We need the removable front wall of a prealigner's box, carrying its two plugs. Measure x from the middle and height from the table.

It fits a notch 229.2 mm long and 6.5 mm deep in the base plate, and must not touch the table. It screws to the edges of the base and of a deck, which have M2.5 threads at x 0 and ±101.5, heights 3.7 and 97.25. The cover's top rests on it at height 138.8. Three M3 screws come down through the cover at the same x, 3.1 mm outside the panel's inner face.

Plugs, both at height 46.2 and fitted from inside:
- nine-way D-sub at x 32.5, posts 25 mm apart, flange 30.8 mm wide;
- 3W3 power D-sub at x 76.7, posts 33.3 mm apart, flange 39.1 mm wide.

Their shells stand 6 mm in front of their flanges. An M8 closing screw goes in at x 32, height 72. Screw heads should not stand out at the deck and base. 200 a year.

A plate 229 mm long and 6.5 mm thick fills the notch and leaves enough edge for the M3 threads from above. It starts 0.5 mm over the table and ends under the cover, so it is 138.3 mm high. I mill it from 6061 and nickel it.

The plugs settle the inside. A 6 mm shell behind a 6.5 mm wall would end 0.5 mm short of the outer face. I pocket the wall from behind to a 1.2 mm web, so the shells stand 4.8 mm out. The pockets are 3 mm wider than the flanges and 15.5 mm high, and the D-shaped openings have 0.3 mm play all round.

The six M2.5 heads sink into 5 mm counterbores. At the foot these leave only 0.7 mm of wall to the lower edge, which carries no load. The M8 hole is threaded through the full plate.

The model, in build123d:

```python
"""Connector panel."""

from build123d import *

PITCH = {1.6: 0.35, 2: 0.4, 2.5: 0.45, 3: 0.5, 4: 0.7, 5: 0.8, 6: 1, 8: 1.25}
CLEARANCE = {1.6: 1.8, 2: 2.4, 2.5: 2.9, 3: 3.4, 4: 4.5}
COUNTERBORE = {2.5: (5, 2.7), 3: (6, 3.2), 4: (8, 4.2)}  # diameter, depth
EDGE_THREAD = 7.5
WIDTH = 152
HEIGHT = 140
PLATE = 6.5
SHEET = 1.2
INNER_Y = WIDTH / 2 - PLATE
COVER_LOW = HEIGHT - SHEET
PANEL_X = 114.5
PANEL_LOW = 0.5
FOOT_SCREW_Z = 3.7
SCREW_XS = (-101.5, 0, 101.5)
DECK_LOW = 94
PANEL_SCREWS = [(x, z) for z in (FOOT_SCREW_Z, DECK_LOW + PLATE / 2) for x in SCREW_XS]
TOP_SCREW_Y = 72.6
VACUUM_PORT = (32, 72)  # only blanked: the edge-contact version uses no vacuum
COM, POWER = (32.5, 25, 17.9, 30.8, 3), (76.7, 33.3, 26.3, 39.1, 5)
DSUB_Z = 46.2
DSUB_WEB = 1.2
DSUB_HIGH = 9.3
DSUB_PLAY = 0.3
DSUB_POCKET = (3, 15.5, 3.5)  # added to the flange's width, height, corner radius
POST_HOLE = 3.1
HANGING = (Align.CENTER, Align.CENTER, Align.MAX)
UP = (0, 0, 1)
NORTH = (0, 1, 0)


def facing(way, points):
    """Places on a face whose outward normal is `way`."""
    return [Location(Plane(origin=p, z_dir=way)) for p in points]


def level(z, points, way=UP):
    return facing(way, [(x, y, z) for x, y in points])


def bore(places, d, depth):
    with Locations(*places):
        Cylinder(d / 2, depth, align=HANGING, mode=Mode.SUBTRACT)


def tapped(places, size, depth):
    """A blind thread, with its core hole three pitches deeper."""
    bore(places, size, depth)
    bore(places, size - PITCH[size], depth + 3 * PITCH[size])


def counterbored(places, size, through, depth=None):
    bore(places, CLEARANCE[size], through)
    bore(places, COUNTERBORE[size][0], depth or COUNTERBORE[size][1])


def dee(width, grow=0):
    """The outline of a D-sub shell: 10 degree flanks, wide side up."""
    with BuildSketch() as sketch:
        Trapezoid(width + 1 + 2.4 * grow, DSUB_HIGH + 2 * grow, 80, rotation=180)
        fillet(sketch.vertices(), 2.7 + grow)
    return sketch.sketch


def panel_blank():
    """The plain wall with its screw holes. X runs to the right as seen from outside, y is the height over the table, and the outer face lies at z = PLATE."""
    with BuildPart(mode=Mode.PRIVATE) as blank:
        with BuildSketch():
            with Locations((0, PANEL_LOW)):
                Rectangle(2 * PANEL_X, COVER_LOW - PANEL_LOW, align=(Align.CENTER, Align.MIN))
        extrude(amount=PLATE)
        counterbored(level(PLATE, PANEL_SCREWS), 2.5, PLATE)
        tapped(facing(NORTH, [(x, COVER_LOW, TOP_SCREW_Y - INNER_Y) for x in SCREW_XS]), 3, EDGE_THREAD)
    return blank.part


with BuildPart() as panel:
    add(panel_blank())
    bore(level(PLATE, [VACUUM_PORT]), 8, PLATE)
    for x, posts, shell, flange, _ in (COM, POWER):
        with BuildSketch():
            with Locations((x, DSUB_Z)):
                RectangleRounded(flange + DSUB_POCKET[0], *DSUB_POCKET[1:])
        extrude(amount=PLATE - DSUB_WEB, mode=Mode.SUBTRACT)
        extrude(Pos(x, DSUB_Z) * dee(shell, DSUB_PLAY), amount=PLATE, dir=UP, mode=Mode.SUBTRACT)
        bore(level(PLATE, [(x + s * posts / 2, DSUB_Z) for s in (-1, 1)]), POST_HOLE, PLATE)

result = panel.part
```
